When a gripper is lowered onto a sand core pack, two of these centre it, each entering a plain hole 26 mm across and 25 mm deep. They must catch the hole from 5 mm off and let the 8.5 kg tool come to rest with its beam's flat underside 28 mm above the pack. The beam offers a 14 mm bore, 6 mm deep, with a 0.5 mm chamfer at its mouth, and an M8 screw from above that ends 8.6 mm below the underside. Sand wears the surface; 80 a year.

The cone sets height as well as position. It is 45 mm long, and its last 21 mm taper from 29 to 13 mm. The taper reaches 26 mm across at 17 mm from the tip, so it stops on the hole's rim with the beam 28 mm above the pack. The 13 mm tip catches a hole 6.5 mm off centre, and its 5 mm radius keeps it from digging into the sand.

A spigot 5 mm long, with 0.05 mm of play in the beam's bore, sets the position, and the shoulder takes the weight. The M8 thread starts at the spigot's end, so the screw engages by 13.6 mm. The cone has no spanner flats, so a fitter holds a worn one in padded grips while turning the screw.

It is turned from C45, induction-hardened on the taper against the sand, and blackened.

The part in CadQuery (millimetres):

```python
"""Locating cone. The shoulder is at z = 0 and the tip points up."""

from math import radians, tan
import cadquery as cq

LEAD_IN = 0.5
TAP_DRILL = {3: 2.5, 4: 3.3, 8: 6.8, 12: 10.2}
ROOT_R = 0.5
CONE_D, CONE_L, CONE_TAPER_L, CONE_TIP_D, CONE_TIP_R = 29, 45, 21, 13, 5
CONE_BORE = 14
CONE_SPIGOT_L = 5
SPIGOT_PLAY = 0.05
CONE_THREAD_L, CONE_HOLE_L = 17, 22


def turned(*points, z=0):
    """Revolves an outline of (diameter, length) about the z axis, with its lengths from z."""
    outline = [(d / 2, length) for d, length in points]
    return cq.Workplane("XZ", origin=(0, 0, z)).polyline(outline).close().revolve(360, (0, 0), (0, 1))


def tapped_hole(d, drill, thread_l, hole_l, z):
    """A blind thread that runs up from z, with the drill's point."""
    point = drill / 2 / tan(radians(70))
    return turned((0, 0), (d, 0), (d, thread_l), (drill, thread_l), (drill, hole_l), (0, hole_l + point), z=z)


spigot = (
    cq.Workplane("XY")
    .circle((CONE_BORE - SPIGOT_PLAY) / 2)
    .extrude(-CONE_SPIGOT_L)
    .faces("<Z")
    .edges()
    .chamfer(LEAD_IN)
)

spigot_root = cq.selectors.BoxSelector(
    (-CONE_BORE, -CONE_BORE, -0.1), (CONE_BORE, CONE_BORE, 0.1), boundingbox=True
)

cone = (
    turned((0, 0), (CONE_D, 0), (CONE_D, CONE_L - CONE_TAPER_L), (CONE_TIP_D, CONE_L), (0, CONE_L))
    .faces(">Z")
    .edges()
    .fillet(CONE_TIP_R)
    .union(spigot)
    .edges(spigot_root)
    .fillet(ROOT_R)
    .cut(tapped_hole(8, TAP_DRILL[8], CONE_THREAD_L, CONE_HOLE_L, -CONE_SPIGOT_L))
)

result = cone
```
